It carries one rotor motor of a spraying quadcopter at the end of its arm. Datum: rotor axis, X outward along the arm, heights over the arm tube's axis; mm.

- Arm clamp: a flat table at height 32, 72 wide, from x −125 to −67, with M5 threads at x −117 and −75, y ±30.
- Motor foot at height 36: four M5 screws from below on a 64 circle, at 45°. The plate must hold up a bearing of 35 outer diameter, yet clear a turning washer of 22.
- The motor draws air up through openings round (±32, 0) and (0, ±28.5).
- A controller case hangs below on M4 screws at (±57, ±15). Its fins, 68 across the arm, reach height 28; the air should pass along them. Beside the fins, from y ±36 outward, the case itself reaches height 15.5.
- Housing screws, 4.2, pass at (±59, ±29).
- Thrust: 400 N up.
- Room: x to 70, y ±42. 4,800 a year.

The motor stands beyond the clamp, so the plate is a cantilever: 400 N × 75 mm = 30 N·m at the nearer screws. The heights leave 4 mm for its thickness. A flat strip of that would see about 140 MPa and flex. Two flanges, 3.5 mm thick and reaching 15 mm below the plate, bring the stress down to about 46 MPa and make it some 22 times stiffer.

The flanges stand 73 mm apart, just outside the fins and 0.5 mm clear of the clamp's table on each side, so the same channel guides the cooling air along them. That constant section is extruded in 6061-T6, sawn to 191 mm, and drilled in a jig.

A 30 mm hole under the motor supports the bearing's outer ring and clears the washer. Two air holes of 20 mm and two of 14 mm lead into the motor. A second 30 mm hole lies between the clamp's screws. The case's M4 threads are in the plate itself.

The model, in CadQuery:

```python
"""Motor plate. A channel that carries the motor, and leads its cooling air along the controller's fins"""

import cadquery as cq

CLEAR = {3: 3.4, 4: 4.5, 5: 5.5, 6: 6.6, 8: 9}  # clearance holes
MOUNT_START = -125
MOUNT_END = 66
MOUNT_W = 80
MOUNT_LOW = 32
MOUNT_TOP = 36
MOUNT_FLANGE_T, MOUNT_FLANGE_LOW, MOUNT_PIN_X = 3.5, 17, -96
MOUNT_HOLE = 30
MOTOR_BOLT_CIRCLE = 64
SADDLE_SCREWS = [(x, y) for x in (-117, -75) for y in (-30, 30)]
AIR_HOLES = [(x, 0, 20) for x in (-32, 32)] + [(0, y, 14) for y in (-28.5, 28.5)]  # x, y, diameter, under the openings in the motor's foot
POD_SCREWS = [(x, y) for x in (-59, 59) for y in (-29, 29)]
CASE_SCREWS = [(x, y) for x in (-57, 57) for y in (-15, 15)]

PLATE_T = MOUNT_TOP - MOUNT_LOW
OUTER = MOUNT_W / 2
INNER = OUTER - MOUNT_FLANGE_T

plate = (
    cq.Workplane("YZ", origin=(MOUNT_START, 0, 0))
    .polyline([
        (-OUTER, MOUNT_FLANGE_LOW),
        (-INNER, MOUNT_FLANGE_LOW),
        (-INNER, MOUNT_LOW),
        (INNER, MOUNT_LOW),
        (INNER, MOUNT_FLANGE_LOW),
        (OUTER, MOUNT_FLANGE_LOW),
        (OUTER, MOUNT_TOP),
        (-OUTER, MOUNT_TOP),
    ])
    .close()
    .extrude(MOUNT_END - MOUNT_START)
    .edges("|X")
    .fillet(1)
)

plate = (
    plate.faces(">Z")
    .workplane(origin=(0, 0, MOUNT_TOP))
    .pushPoints([(0, 0), (MOUNT_PIN_X, 0)])
    .hole(MOUNT_HOLE, PLATE_T)
    .pushPoints(POD_SCREWS)
    .hole(CLEAR[4], PLATE_T)
    .pushPoints(SADDLE_SCREWS)
    .hole(CLEAR[5], PLATE_T)
    .polarArray(MOTOR_BOLT_CIRCLE / 2, 45, 360, 4)
    .hole(CLEAR[5], PLATE_T)
    .pushPoints(CASE_SCREWS)
    .hole(4, PLATE_T)
)
for x, y, d in AIR_HOLES:
    plate = plate.pushPoints([(x, y)]).hole(d, PLATE_T)

result = plate
```
